- Swivel bearing for a mower's front caster. The stem, an 8 mm stainless rod, turns endlessly in it and drops 12 mm when the nose is lifted.
- Datum: swivel axis, underside of the tub's floor.
- Tub: a blind socket, 16.65 mm across at its mouth and narrowing by 0.6° a side, 43 mm deep. Bosses for 4.2 mm screws at (−29, 0), (12, −26.5) and (12, 26.5).
- Stem: a 16 mm collar pushes up at 3.4 mm below the floor. A fastener on the stem sits 33 mm above the floor under load, and must land on the housing after the drop.
- The stem's arm sweeps 11 mm below the floor.
- Load: 100 N upward, 14 mm off the axis.
- No lubrication; mud and water. 40,000 a year.

With no grease and plenty of mud, I let the stem run directly in acetal, which slides well on stainless steel and does not swell in water. A ball bearing is made to turn, not to slide, and this stem must do both.

The two stops set the length. The sleeve begins 3.4 mm below the floor, where the collar pushes, and ends 21 mm above it, which leaves the fastener its 12 mm of drop. That gives 24.4 mm of bore. The load, 14 mm off the axis, then presses on the ends of the bore with only 100 × 14 / 24.4 = 57 N.

The bore is 8.15 mm in the middle and opens toward both ends, where two core pins draw out. The sleeve is 16.5 mm across and tapers with the socket, so the tub supports it from the side. A 3 mm flange with three ears takes the screws and stays clear of the arm.

The part in CadQuery (millimetres):

```python
"""Caster housing. The swivel is the z axis; z = 0 is the lawn, and the underside of the tub's floor lies at z = 100."""

from math import radians, tan
import cadquery as cq

WALL, DRAFT, FINE_DRAFT = 3, 1, 0.6
CLEAR = 4.8
STEM = 8
CASTER_EARS = [(-29, 0), (12, -26.5), (12, 26.5)]
SLEEVE = 16.5
SLEEVE_LOW_Z = 96.6
SLEEVE_TOP_Z = 121
NOSE_FLOOR_Z = 100


def slope(angle):
    return tan(radians(angle))


def waisted(d, z0, z1):
    """A bore that two core pins form; it is d across where they meet."""
    end = d / 2 + (z1 - z0) / 2 * slope(FINE_DRAFT)
    return turned([(0, z0), (end, z0), (d / 2, (z0 + z1) / 2), (end, z1), (0, z1)])


def turned(corners):
    """A profile of (r, z) corners, revolved about z."""
    return cq.Workplane("XZ").polyline(corners).close().revolve(360, (0, 0, 0), (0, 1, 0))


def make_caster_housing():
    floor = cq.Workplane("XY", origin=(0, 0, NOSE_FLOOR_Z))
    plate = floor.polyline(CASTER_EARS).close().offset2D(6).extrude(-WALL, taper=DRAFT)

    r, low_foot_z = SLEEVE / 2, NOSE_FLOOR_Z - 1
    sleeve = turned([
        (0, SLEEVE_LOW_Z),
        (r - (low_foot_z - SLEEVE_LOW_Z) * slope(DRAFT), SLEEVE_LOW_Z),
        (r, low_foot_z),
        (r, NOSE_FLOOR_Z),
        (r - (SLEEVE_TOP_Z - NOSE_FLOOR_Z) * slope(FINE_DRAFT), SLEEVE_TOP_Z),
        (0, SLEEVE_TOP_Z),
    ])

    screw_holes = (
        cq.Workplane("XY", origin=(0, 0, NOSE_FLOOR_Z))
        .pushPoints(CASTER_EARS)
        .circle(CLEAR / 2)
        .extrude(-WALL)
    )
    return (
        plate.union(sleeve)
        .cut(waisted(STEM + 0.15, SLEEVE_LOW_Z, SLEEVE_TOP_Z))
        .cut(screw_holes)
    )


result = make_caster_housing()
```
